Two legs of a dancing toy, 9.2 mm deep, slide between a gearbox and this part, which closes the drive from behind and steadies one end of the crank and of both hip pins. From the crank's axis (x sideways, y up, z forward, zero at mid-depth of the legs, mm), the legs need a flat face at z −4.75; the 2 mm pins at (±16.5, −16.5) end at z −6.8, and the crank's 2.3 mm tail runs from z −3.2 to −6.2, with the crank's eccentric turning before it at z −3 and a leg's eye at z −2.9. The gearbox offers 4 mm posts ending at z −4.75 at (±17, 9) and (0, −16.6), a solder tag stands at x 11, y −17.6, and the battery bay's wall lies at z −8.6. The crank loads its tail with up to 30 N, and a 70 N push across a foot reaches this part as about 100 N near y −12; 200,000 a year.

Only 3.85 mm lies between the legs' face and the bay's wall, so this is a thin plate, 1.4 mm, with depth added only where something enters it. It is injection moulded in ABS.

- **Crank:** a hub brings the bearing to 2.9 mm long with a 2.42 mm bore. Its lead-in and the tail's chamfered end leave 2.35 mm in contact, and 30 N on 2.3 × 2.35 mm is 5.6 MPa. Ribs from the hub back the leg's eye.
- **Hip pins:** blind bosses 2.4 mm deep support the ends and leave 0.35 mm of end play.
- **Posts:** two sockets, 3 mm deep, slip over the upper posts before any pin enters, which makes hand assembly easy. Three screws hold the plate.

The outline is cut away between its low tongues, which clears the solder tag.

The plate alone cannot carry 100 N outside its screws. It bends 0.45 mm, then its pin bosses rest on the bay's wall. That support has to be tested.

The part in FreeCAD (millimetres):

```python
"""Hip plate."""

import math
import FreeCAD as App
import Part
from FreeCAD import Vector

BOSS_DRAFT = 0.7
WALL = 1.4
THIN = 1.2
SMALL_CLEAR = 2.2
SMALL_BOSS = 4
FINE = 0.08
RUN = 0.12
LEAD = 0.3  # the lead-in of bores and spigots
HIP = (16.5, -16.5)
PIN_D = 2
END_PLAY = 0.35
LEG_HALF = 4.6
HIP_PIN_Z = -6.8
LOW_POST = (0, -16.6)
PILOT_H = 3
THRUST = LEG_HALF + 0.15  # the legs slide between faces this far from the middle
HIP_PLATE_Z, HIP_PILOTS = -THRUST, ((17, 9), (-17, 9))
HIP_POSTS = (*HIP_PILOTS, LOW_POST)
HIP_PLATE = [(3.2, -19.8), (3.2, -13), (13.2, -13), (13.2, -19.8), (19.8, -19.8), (19.8, -12), (12, -2), (20.8, 6), (20.8, 12.8), (13, 12.8), (8, 6)]
SHAFT_TAIL = 2.3
SHAFT_Z = (-6.2, -3, 6, 7.7, 8.5, 20.2, 28.2)  # tail, square, journal, collar, gear seat, nose, end


def tan(degrees):
    return math.tan(math.radians(degrees))


def cone(start, end, d, draft=BOSS_DRAFT):
    """A boss or core pin, d across at start, that grows toward end."""
    start = Vector(*start)
    way = Vector(*end) - start
    if not draft:
        return Part.makeCylinder(d / 2, way.Length, start, way)
    return Part.makeCone(d / 2, d / 2 + way.Length * tan(draft), way.Length, start, way)


def stud(at, start, end, d, draft=BOSS_DRAFT):
    """The same along z, at (x, y)."""
    return cone((*at, start), (*at, end), d, draft)


def bore(at, start, mouth, d, lead=LEAD, draft=0, past=0.5):
    """A hole along z, d across at start, with a lead-in at its mouth."""
    way, r = math.copysign(1, mouth - start), d / 2 + (abs(mouth - start) - lead) * tan(draft)
    outline = [(0, start), (d / 2, start), (r, mouth - way * lead), (r + lead, mouth), (r + lead, mouth + way * past), (0, mouth + way * past)]
    profile = Part.Face(Part.makePolygon([Vector(r, 0, z) for r, z in outline + outline[:1]]))
    return profile.revolve(Vector(0, 0, 0), Vector(0, 0, 1), 360).translated(Vector(*at, 0))


def slot(length, width, z, height):
    """An upright slot-shaped block along x, length overall, centred on the z axis."""
    x, r = (length - width) / 2, width / 2
    outline = Part.Wire([
        Part.LineSegment(Vector(-x, -r, z), Vector(x, -r, z)).toShape(),
        Part.Arc(Vector(x, -r, z), Vector(x + r, 0, z), Vector(x, r, z)).toShape(),
        Part.LineSegment(Vector(x, r, z), Vector(-x, r, z)).toShape(),
        Part.Arc(Vector(-x, r, z), Vector(-x - r, 0, z), Vector(-x, -r, z)).toShape(),
    ])
    return Part.Face(outline).extrude(Vector(0, 0, height))


def pair(at):
    return (at[0], at[1]), (-at[0], at[1])


HIPS = pair(HIP)

back, eye_face = HIP_PLATE_Z - WALL, SHAFT_Z[1] - 0.25

outline = HIP_PLATE + [(-x, y) for x, y in HIP_PLATE[::-1]]
plate = Part.Face(Part.makePolygon([Vector(x, y, back) for x, y in outline + outline[:1]])).extrude(Vector(0, 0, WALL))
plate = plate.makeFillet(2.5, [e for e in plate.Edges if e.BoundBox.ZLength > WALL / 2])

# bearing of the shaft's tail, with ribs that back the eye of the rear leg
bearing = Part.makeCylinder(2.8, eye_face - HIP_PLATE_Z, Vector(0, 0, HIP_PLATE_Z))
ribs = slot(20, THIN, HIP_PLATE_Z, eye_face - HIP_PLATE_Z)

bosses = [stud(at, HIP_PLATE_Z + PILOT_H, HIP_PLATE_Z, SMALL_BOSS + 2.6) for at in HIP_PILOTS]  # sockets for the case's posts
bosses += [stud(at, HIP_PIN_Z - END_PLAY - 1, back + 0.2, 4.6) for at in HIPS]
plate = plate.fuse([bearing, ribs] + bosses).removeSplitter()

holes = [bore(at, HIP_PLATE_Z, HIP_PLATE_Z + PILOT_H, SMALL_BOSS + RUN, draft=BOSS_DRAFT) for at in HIP_PILOTS]
holes += [bore(at, HIP_PIN_Z - END_PLAY, HIP_PLATE_Z, PIN_D + FINE) for at in HIPS]
holes.append(bore((0, 0), back - 1, eye_face, SHAFT_TAIL + RUN))
for hole in holes:
    plate = plate.cut(hole)
for at in HIP_POSTS:
    plate = plate.cut(stud(at, back - 1, HIP_PLATE_Z + 1, SMALL_CLEAR, 0))

result = plate.removeSplitter()
Part.show(result)
```
